One pin design serves four joints in every pole of a circuit breaker: the contact fingers' pivot, the drive link's eye, a tie through the moulded carrier, and the carrier's pivot in the busbar.

Measured from the pole's middle:

- Two steel side legs have 8 mm holes and lie from 31.25 to 34.25 mm out on each side. At every joint the pin passes through both.
- Between them it passes the carrier or the 60 mm wide busbar, with 8 mm holes, or the fingers, with 8.1 mm holes.
- The drive link is 8 mm thick and sits in the middle, in a slot 8.7 mm wide.
- The chamber's walls are 40 mm out.
- The worst load is 10 kN from the link at a fault's peak, an estimate.
- The joints turn by up to 20°, 12,000 times, and the pin must not wander sideways.
- It is fitted from the side.
- 48,000 a year.

The link's joint sets the strength. Its 10 kN is carried in double shear: 10,000/(2 × 49.5 mm²) = 101 MPa, which C45 steel would take. Bending is far worse, and C45 doesn't take it. Each half of the load acts 2 mm from the middle of the link and enters the carrier over an estimated 8 mm beside the slot, so the moment is 5,000 × (4.35 + 4 − 2) = 31,750 N·mm, and the stress 31,750/49.1 mm³ = 647 MPa. C45 bar yields at 340 to 570 MPa, depending on its condition, so a pin of it could stay bent after a fault and bind in its joint. The pin is therefore made of 42CrMo4, quenched and tempered, which yields at 900 MPa, 1.4 times the stress. The other three joints use the same pin, so there is one part to make and no chance of a mix-up.

- **Diameter 7.94 mm:** 0.06 mm under the 8 mm holes, so it slides in and the joint turns.
- **Grooves:** one near each end, 6 mm at the root, for standard retaining clips. Their bearing faces are 34.55 mm from the middle, 0.3 mm outside the legs. The legs stay free, and the load never crosses a weakened section.
- **Length 73.1 mm:** 1.25 mm of pin, chamfer included, remains beyond each groove to hold the clip, and the ends stay more than 3 mm off the chamber's walls.
- **Ends:** chamfered 0.4 mm to find the holes.

It is turned from bar that is bought quenched and tempered, so no hardening warps it afterwards, and blackened.

The model, in OpenSCAD:

```openscad
// Pole pin, of 42CrMo4, quenched and tempered: the link bends it at 647 MPa at a fault's peak.

$fn = 96;

SIDES = [-1, 1];
RUN = 0.06;
// DIN 6799 clip for a shaft of 8
CLIP_GROOVE = 6;
CLIP_T = 0.7;
PIN_D = 8;
CARRIER_HALF = 31.25;
LEG_T = 3;
POLE_CLIP = CARRIER_HALF + LEG_T + 0.3;

eps = 0.01;

// A shaft about z, centred on the origin, with both ends chamfered.
module spindle(d, length, edge = 0.4) {
    r = d / 2;
    h = length / 2;
    rotate_extrude()
        polygon([
            [0, -h], [r - edge, -h], [r, -h + edge],
            [r, h - edge], [r - edge, h], [0, h]
        ]);
}

// Cutter for a DIN 6799 groove; z is the clip's bearing face, s the side on which the clip lies.
module groove(d, z, s) {
    width = CLIP_T + 0.05;
    translate([0, 0, z + s * width / 2])
        difference() {
            cylinder(d = d + 1, h = width, center = true);
            cylinder(d = CLIP_GROOVE, h = width + 2 * eps, center = true);
        }
}

d = PIN_D;
seat = POLE_CLIP;
end = 2;

difference() {
    spindle(d - RUN, 2 * (seat + end));
    for (s = SIDES)
        groove(d, s * seat, s);
}
```
